This plate is the roof of a scrubber's squeegee: it joins both blades and closes the suction space between them. x runs back from the robot's nose, y from the centre line.

- Blades: 56 mm high, ending at y ±390. Front: inner radius 660 about x 352. Rear: outer radius 560 about x 508.
- Hose port: 34 mm bore at x 1040, y 0.
- Two round M8 nuts, 16 mm across, pass through at x 1029, y ±112; the squeegee hangs from them.
- Tip rollers: 54 mm across, on M8 screws at x 907, y ±378. They must touch walls first.
- Support-wheel lugs below: 36 mm long, centred on x 1046, from y ±236 to ±240.

The blades press on the floor with 100 N in all, or the support wheels at y ±251 do. Dirty water, detergent, hands. 100 a year.

Everything sits on one flat outline, so one laser cut in 4 mm stainless 304 places it all, and the steel stands dirty water without relying on its coat.

The plate is a crescent that follows the blades and covers their top edges with 2 mm to spare. From front to back it is 60 mm in the middle, about 30 mm at the ends. Two ears at the rear edge reach out to carry the wheel lugs, which lie outside the rear blade's arc.

Bending is worst at the hose port: on the support wheels half of the 100 N acts 139 mm outside each nut, so 7 Nm, and this moment runs on unchanged from nut to nut. Beside the 34 mm port 26 mm of width remain, and 7,000 / (26 × 4² / 6) = 101 MPa, under half of the 210 MPa at which 304 yields. Beside a nut's 16.3 mm hole 42 mm remain, and it is 62 MPa.

The ends stop at y ±395, rounded to 10 mm, while the rollers reach ±405, so no steel touches a wall. The outline's cut edges are broken by 0.3 mm for the hands that carry it. Both edges of the hose port are broken by 0.3 mm too: fingers go in there to clear dirt, and the laser would leave them sharp.

The part in OpenSCAD (millimetres):

```openscad
// Squeegee plate.

$fn = 96;
ARC_FN = 720;  // of the long blade arcs
eps = 0.01;

EDGE_BREAK = 0.3;  // of the cut edges that a hand meets on sheet too long to tumble
BOSS = [16, 10];  // round weld nut M8
BLADE_T = 4;
FRAME_T = 4;
BLADE_HALF = 390;
// centre x and inner radius of each blade's arc
FRONT_BLADE = [352, 660];
REAR_BLADE = [508, 556];
PORT_X = 1040;
HOSE_BORE = 38;
KNOB_AT = [1029, 112];
TIP_AT = [907, 378];
TRAIL_AT = [1046, 236];
TIP_ROUND = 10;

front_r = FRONT_BLADE[1] - 2;
rear_r = REAR_BLADE[1] + BLADE_T + 2;

// centres of the two roundings at each tip
round_y = BLADE_HALF + 5 - TIP_ROUND;
front_round_x = FRONT_BLADE[0] + sqrt(pow(front_r + TIP_ROUND, 2) - pow(round_y, 2));
rear_round_x = REAR_BLADE[0] + sqrt(pow(rear_r - TIP_ROUND, 2) - pow(round_y, 2));


module both() {
    children();
    mirror([0, 1, 0]) children();
}

// A disc of the sheet with both rims broken
module disc(r) {
    hull() {
        cylinder(r = r - EDGE_BREAK, h = FRAME_T);
        translate([0, 0, EDGE_BREAK]) cylinder(r = r, h = FRAME_T - 2 * EDGE_BREAK);
    }
}

module hole(d) {
    translate([0, 0, -eps]) cylinder(d = d, h = FRAME_T + 2 * eps);
}

// A round cutter that breaks both rims of its opening
module broken_hole(r) {
    hole(2 * r);
    translate([0, 0, -eps])
        cylinder(r1 = r + EDGE_BREAK + eps, r2 = r, h = EDGE_BREAK + eps);
    translate([0, 0, FRAME_T - EDGE_BREAK])
        cylinder(r1 = r, r2 = r + EDGE_BREAK + eps, h = EDGE_BREAK + eps);
}

// The span between the tip roundings, bounded by radii of the two arcs
module span() {
    reach = 1.5;
    end_x = REAR_BLADE[0] + reach * (rear_round_x - REAR_BLADE[0]);
    end_y = reach * round_y;
    translate([0, 0, -1])
        linear_extrude(FRAME_T + 2)
            polygon([
                [FRONT_BLADE[0], 0],
                [front_round_x, -round_y],
                [rear_round_x, -round_y],
                [end_x, -end_y],
                [end_x, end_y],
                [rear_round_x, round_y],
                [front_round_x, round_y]
            ]);
}

module crescent() {
    intersection() {
        difference() {
            translate([REAR_BLADE[0], 0, 0]) disc(rear_r, $fn = ARC_FN);
            translate([FRONT_BLADE[0], 0, 0]) broken_hole(front_r, $fn = ARC_FN);
        }
        span();
    }
    both()
        hull()
            for (x = [front_round_x, rear_round_x])
                translate([x, round_y, 0]) disc(TIP_ROUND);
}

module trail_lug(long = 70, wide = 26, radius = 8) {
    hull()
        for (i = [-1, 1], j = [-1, 1])
            translate([i * (long / 2 - radius), j * (wide / 2 - radius), 0]) disc(radius);
}

difference() {
    union() {
        crescent();
        both() translate([TRAIL_AT[0] - 10, TRAIL_AT[1] - 8, 0]) trail_lug();
    }
    translate([PORT_X, 0, 0]) broken_hole((HOSE_BORE - 4) / 2);  // fingers go in there to clear dirt
    both() translate(KNOB_AT) hole(BOSS[0] + 0.3);
    both() translate(TIP_AT) hole(9);
}
```
